- Holds the free end of the strap that lifts the fingers in a powered hand brace. The wearer or a helper opens it by hand, and the therapist lets the strap out on it.
- Strap: loop tape, 20 mm wide. It comes straight up the side of a nylon hood, turns over the shoulder and ends on the roof, 21 mm past the bend.
- Hood's shoulder: 9.3 mm radius, turning 63.5°. The strap crosses it 12° askew.
- Pull: 31 N along the strap when the motor opens stiff fingers.
- Sweat; opened daily.
- Quantity: 30 a year.

The strap is loop tape, so its partner is hook tape: it holds in shear, opens by peeling and can be set anywhere along its length. Self-adhesive tape 1 mm thick needs no holes in the hood.

It is as wide as the strap, 20 mm, so no bare hooks stand out at the sides. It starts 4 mm below the shoulder, follows the bend and runs 18 mm up the roof, about 33 mm in all. Over that area 31 N is 31 / (33 × 20) = 0.05 N/mm², to be tested after repeated opening. Turning over the shoulder also presses the strap onto the hooks as it pulls.

The strip crosses the bend at the strap's own 12° skew, so the two edges stay in line. Left square, one corner of its roof end, the one nearest the knuckles, would lie about 1 mm past the hood's lower edge, where it would catch and start to lift. So that corner is cut off before the strip is stuck on, 6 mm along the side and 2.5 mm across the end, and the strip stays about 1 mm inside the edge. The cut takes 7.5 mm² of 660, which leaves the load at 0.05 N/mm².

On the roof the patch stops 3 mm short of the strap's end. That leaves a loose tip to take hold of.

The model, in CadQuery:

```python
"""Finger patch."""

import math
import cadquery as cq

WRIST_EXTENSION = 20  # the back of the hand leans so far from the forearm, and the open fingers lie in line with it
HOOD_DEPTH = 33
HOOD_SLOPE = 28
HOOD_LEAN = 8
TIP_LEAN = -12
CORNER_SHARE = 0.3
SQUASH = math.cos(math.radians(HOOD_LEAN - TIP_LEAN))  # HOOD_DEPTH is measured on a slant, where the hood kinks over the finger joints; this turns it square to the hood's length
HOOK_T = 1
SLING_W = 20
SLING_DROP = 17
SLING_R = 13
SLING_LAP = 18
SLING_SKEW = WRIST_EXTENSION - HOOD_LEAN
SHOULDER_R = round(CORNER_SHARE * HOOD_DEPTH * SQUASH, 1)  # the hood's shoulder, square to its length
SHOULDER_BEND = round(90 - math.degrees(math.atan(SQUASH * math.tan(math.radians(HOOD_SLOPE)))), 1)
CUT_L, CUT_W = 6, 2.5  # corner cut off the roof end, along the side and across the end


def bend_length(thick, angle, radius, skew):
    """What a bend takes of a band's centre line."""
    return math.radians(abs(angle)) * (radius + thick / 2) / math.cos(math.radians(skew))


def shoulder_at(share):
    """Where a share of the shoulder's bend leads. X runs along the band, Z through it."""
    axis = cq.Location((0, 0, 0), (0, 0, 1), SLING_SKEW) * cq.Location((0, 0, -SHOULDER_R))
    drift = -bend_length(HOOK_T, SHOULDER_BEND, SHOULDER_R, SLING_SKEW) * math.sin(math.radians(SLING_SKEW))
    turn = cq.Location((0, drift * share, 0)) * cq.Location((0, 0, 0), (0, 1, 0), SHOULDER_BEND * share)
    return cq.Location((side, 0, 0)) * axis * turn * axis.inverse


side = SLING_DROP - SLING_R
slant = math.tan(math.radians(SLING_SKEW)) * SLING_W / 2
y = SLING_W / 2

strip = (
    cq.Workplane("XY")
    .polyline([(0, -y), (side + slant, -y), (side - slant, y), (0, y)])
    .close()
    .extrude(HOOK_T)
)

section = cq.Wire.makePolygon(
    [cq.Vector(slant, -y, 0), cq.Vector(-slant, y, 0), cq.Vector(-slant, y, HOOK_T), cq.Vector(slant, -y, HOOK_T)],
    close=True,
)
shoulder = cq.Solid.makeLoft([section.moved(shoulder_at(i / 12)) for i in range(13)])

# The corner nearest the knuckles would hang past the hood's lower edge
lap = (
    cq.Workplane(cq.Plane(shoulder_at(1)))
    .polyline([
        (slant, -y),
        (SLING_LAP - CUT_L, -y),
        (SLING_LAP, CUT_W - y),
        (SLING_LAP, y),
        (-slant, y),
    ])
    .close()
    .extrude(HOOK_T)
)

result = strip.union(cq.Workplane(obj=shoulder)).union(lap)
```
